Four legs carry the removable deck of a tracked cargo chassis, and this part is the deck's foot on each: 1,200 a year. Measure from the leg's axis, x to the rear.

Below is the leg's flat cap. On two of the legs an 8 mm dowel stands up 8 mm on the axis. An M8 × 20 screw with a 1.6 mm washer comes up through the cap, 8 mm thick there, at x −30 and 72 mm to one side: the left on two legs, the right on the others. Above are the deck's 30 mm square tubes: a lengthwise line on the leg's centreline, which butts against a crosswise tube centred at x −8 on the rear legs and +22 on the front ones. Each foot takes up to 3 kN down, or 1 kN up at the screw. It stays outdoors.

The screw needs a thread that can be reached from below, so the foot is a 10 mm plate with an open M8 tapping. The screw enters it by 20 − 1.6 − 8 = 10.4 mm and uses the full depth, with no loose nut under the deck.

The body, 100 by 40 mm, lies under both tubes and gives them a thick base to weld to. An ear 27 mm wide reaches out to the screw, whose hole clears the nearest tube by 3 mm. An upward pull of 1 kN on the 52 mm arm gives 52,000 / 450 = 116 MPa, fine for mild steel S235.

All holes go straight through, so the same plate turned over serves the other hand. The hole on the axis is 9 mm, loose enough to lower the deck over its dowels by hand. There is also an 8 mm eye at x 30. It is open only on the rear feet: on the front ones the crosswise tube, from x 7 to 37, covers it.

The blank is laser cut, then drilled, tapped and tumbled. Bare S235 would rust outdoors, so the foot is painted with the deck once it is welded on, with the M8 thread plugged.

CAD program (CadQuery, mm):

```python
"""Deck pad."""

import cadquery as cq

CLEAR = {3: 3.4, 4: 4.5, 5: 5.5, 6: 6.6, 8: 9, 12: 13, 16: 17}  # clearance holes
LEG = (30, 40, 2)
CAP_EAR = (-42, 86)
DECK_SCREW_AT = (-30, 72)
DOWEL_D = 8
PAD_L, PAD_W, PAD_T, PAD_OVERHANG, PAD_EYE_D, PAD_EYE_X = 100, 40, 10, 42, 8, 30


def leg_ear():
    """The corners that a leg's cap and the deck's pad share, from the leg's axis."""
    x, y = CAP_EAR
    return [(-LEG[0] / 2, LEG[1] / 2), (-LEG[0] / 2, y), (x, y)]


front, half = PAD_OVERHANG - PAD_L, PAD_W / 2
pad = (
    cq.Workplane("XY")
    .polyline([(front, -half), (PAD_OVERHANG, -half), (PAD_OVERHANG, half), *leg_ear(), (CAP_EAR[0], half), (front, half)])
    .close()
    .extrude(PAD_T)
)
pad = pad.edges("|Z").edges("not (<X or >X)").fillet(5)  # the ear's corners
pad = pad.edges("|Z and (<X or >X)").fillet(2)  # the pad's outer corners

pad = pad.faces(">Z").workplane(origin=(0, 0, 0)).pushPoints([(PAD_EYE_X, 0)]).hole(PAD_EYE_D)
pad = pad.faces(">Z").workplane(origin=(0, 0, 0)).pushPoints([DECK_SCREW_AT]).hole(8)  # tapped M8, clear of the deck's tubes
pad = pad.faces(">Z").workplane(origin=(0, 0, 0)).hole(CLEAR[DOWEL_D])  # for a dowel

result = pad
```
